A pair of screw bearings sits in a housing at the end of a linear stage. This part clamps their outer rings and also carries a rubber bumper.

Datum: screw axis on the housing's face, z up.
- Outer rings: 13 mm outside, 10.4 mm inside at the face, standing 0.5 mm proud of the housing. Only they may be touched.
- Turning inside them: a 7 mm screw flange, out to 2.6 mm from the face.
- Fixing: two M3 screws at y ±9, z 0.6.
- Bumper: two barbed stems, 2.6 mm with 2.95 mm barbs, 2.2 mm long, at y ±7.5, z −4.4, pressed in.
- Room: a channel 25 mm wide, floor at z −7.5 with 0.76 mm corner radii; up to z 16; 3.5 mm from the housing's face.
- Clamping force 2,000 N, against a peak pull of 1,170 N.
- Oily, indoors. 500 a year.

The rings stand proud, so this plate bridges from screw to screw and is bent by its own clamping force. Each screw pulls 1,000 N at 9 mm from the axis; the half ring pushes back at a mean of 3.7 mm. The section through the bore is 6.3 x 2.66 mm, or 7.4 mm³, which gives about 710 MPa. Mild steel would yield, so I take hardened and tempered spring steel strip.

The shape is flat with round holes, so it is laser-cut and needs no bending or later hardening.

The 10.4 mm bore matches the outer rings' inner edge and leaves 1.7 mm round the turning flange. At 24.4 mm wide and with its lower edge at z −7.2, the plate clears the channel by 0.3 mm. Its 1.5 mm corners pass the channel's radii. Two 2.5 mm holes grip the bumper's stems.

CAD program (CadQuery, mm):

```python
"""Bearing retainer. x = 0 is its face on the outer rings, 0.5 mm out from the housing's face."""

import cadquery as cq

CLEAR = {1.6: 1.8, 2: 2.2, 2.5: 2.9, 3: 3.4}
SIDES = (-1, 1)
RETAINER_T, RETAINER_W, RETAINER_Z, RETAINER_BORE, RETAINER_R = 2.66, 24.4, (-7.2, 9.5), 10.4, 1.5
RETAINER_SCREWS = [(s * 9, 0.6) for s in SIDES]
STEMS = [(s * 7.5, -4.4) for s in SIDES]
STEM_HOLE_D = 2.5


def across(x):
    """A workplane square to the axis: its coordinates are y and z."""
    return cq.Workplane("YZ", origin=(x, 0, 0))


retainer = (
    across(0)
    .center(0, sum(RETAINER_Z) / 2)
    .rect(RETAINER_W, RETAINER_Z[1] - RETAINER_Z[0])
    .extrude(RETAINER_T)
    .edges("|X")
    .fillet(RETAINER_R)
)
holes = (
    across(0)
    .circle(RETAINER_BORE / 2)
    .pushPoints(RETAINER_SCREWS)
    .circle(CLEAR[3] / 2)
    .pushPoints(STEMS)
    .circle(STEM_HOLE_D / 2)
    .extrude(RETAINER_T)
)

result = retainer.cut(holes)
```
